This piece carries a robotic mower's charging contacts on a flat pad, 95 mm wide, on its tail. The two cheeks that carry the mower's handle flank the piece; they stand 20 mm proud of the pad and 93 mm apart. Take as datum the point on the pad midway between the contacts. Two stainless plates, 74 x 18 x 0.8 mm, lie across the mower 17.5 mm above and below it, their faces 30 mm behind the pad. Each has a tab at either end, folded back, 6.3 mm wide and 11 mm long, for push-on terminals. A panel socket with a 10 mm body and a 15 mm flange sits 42 mm below the datum. The pad has 4.6 mm holes 17 mm above the datum and 32 mm to each side, reached from inside the mower, and a cable hole 8 mm above it. In the dock the drives can push with 108 N. It lives in rain and sun, and 3,000 are needed a year.

Live plates, rain and a 108 N push call for a stiff insulator, so this is a PA6-GF30 moulding: a box 66 x 92 mm and 30 mm deep, open toward the pad, with 3 mm walls. Those sides leave about 6 mm of plastic round the two plates and keep within the pad, 0.5 mm clear of each cheek.

The plates sit in pockets 0.6 mm deep, so they stand 0.2 mm proud and the dock touches metal first. Slots let the tabs through, and about 18 mm stays free behind them for the terminals.

Two bosses take 4.2 mm tapping screws from inside the mower. They are cored from the outer face to avoid sinks, and the upper plate covers those holes. A 14 mm boss below the box holds the socket, with a channel up to the box for its leads. Four ribs stand beside it. Everything draws along one axis.

The part in CadQuery (millimetres):

```python
"""Charging block. z points to the rear from the pad on the mower's tail, x up."""

import math
import cadquery as cq

WALL = 3
DRAFT = 1
PILOT = {2.9: 2.3, 3.5: 2.7, 4.2: 3.3}  # holes for tapping screws
BLOCK_Z, BLOCK_L, BLOCK_SIZE, BLOCK_SCREW, SOCKET_Z = 104.5, 30, (66, 92), (17, 32), 62.5
CONTACT, CONTACT_PITCH, CONTACT_TAB = (18, 74, 0.8), 35, (6.3, 11)
SIDES = (-1, 1)


def post(x, y, z0, z1, d, draft=DRAFT):
    """A round boss or pin of diameter d at z1, which widens toward z0."""
    length = abs(z1 - z0)
    foot = d / 2 + length * math.tan(math.radians(draft))
    return cq.Solid.makeCone(foot, d / 2, length, cq.Vector(x, y, z0), cq.Vector(0, 0, math.copysign(1, z1 - z0)))


def pilot(x, y, mouth, floor, screw):
    """The cored hole of a tapping screw; it narrows from its mouth."""
    return post(x, y, floor, mouth + math.copysign(0.5, mouth - floor), PILOT[screw], -0.6)


def block_body(inset=0.0):
    draft = 1.5
    grow = inset * math.tan(math.radians(draft)) - inset
    outline = (
        cq.Sketch()
        .rect(BLOCK_SIZE[0] + 2 * grow, BLOCK_SIZE[1] + 2 * grow)
        .vertices()
        .fillet(6 + grow)
        .reset()
    )
    return (
        cq.Workplane("XY", origin=(0, 0, -inset))
        .placeSketch(outline)
        .extrude(BLOCK_L, taper=draft)
        .faces(">Z")
        .edges()
        .fillet(3.6 - inset)
    )


socket, h, (w, length, t) = SOCKET_Z - BLOCK_Z, BLOCK_SIZE[0] / 2, CONTACT
slot = CONTACT_TAB[0] / 2 + 0.15
rib = 50 - BLOCK_Z

socket_web = (
    cq.Workplane("XY")
    .moveTo(socket, 0)
    .rect(2 - h - socket, 9.2, centered=(False, True))
    .extrude(16, taper=DRAFT)
)
ribs = (
    cq.Workplane("XY")
    .pushPoints([(rib, y) for y in (-41, -21, 21, 41)])
    .rect(2 - h - rib, 2.4, centered=(False, True))
    .extrude(24, taper=DRAFT)
)
socket_bore = cq.Workplane("XY", origin=(socket, 0, 13)).circle(10.1 / 2).extrude(5)
cable_groove = (
    cq.Workplane("XY", origin=(socket, 0, -1))
    .rect(5 - h - socket, 4.8, centered=(False, True))
    .extrude(14, taper=DRAFT)
)

block = (
    block_body()
    .union(post(socket, 0, 0, 17, 14))
    .union(socket_web)
    .union(ribs)
    .cut(block_body(WALL))
    .cut(socket_bore)
    .cut(post(socket, 0, -1, 14.2, 10.1, 0.6))
    .cut(cable_groove)
)

for s in SIDES:
    x, y = BLOCK_SCREW[0], s * BLOCK_SCREW[1]
    block = (
        block.union(post(x, y, BLOCK_L - 1, 0, 9, 0.5))
        .cut(pilot(x, y, 0, 15, 4.2))
        .cut(post(x, y, BLOCK_L + 1, 17, 4.4))
    )

contact_recesses = (
    cq.Workplane("XY", origin=(0, 0, BLOCK_L - 0.6))
    .rarray(CONTACT_PITCH, 1, 2, 1)
    .rect(w + 0.6, length + 4.6)
    .extrude(1.6)
    .edges("|Z")
    .fillet(4)
)
tab_slots = (
    cq.Workplane("XY", origin=(0, 0, BLOCK_L - 5))
    .rarray(CONTACT_PITCH, length + 3 * t, 2, 2)
    .rect(2 * slot, t + 0.3)
    .extrude(5)
)
bend_reliefs = (
    cq.Workplane("XY", origin=(0, 0, BLOCK_L - 1.6))
    .rarray(CONTACT_PITCH, length + 1.5 * t, 2, 2)
    .rect(2 * slot, 1.5 * t)
    .extrude(1.6)
)

result = block.cut(contact_recesses).cut(tab_slots).cut(bend_reliefs)
```
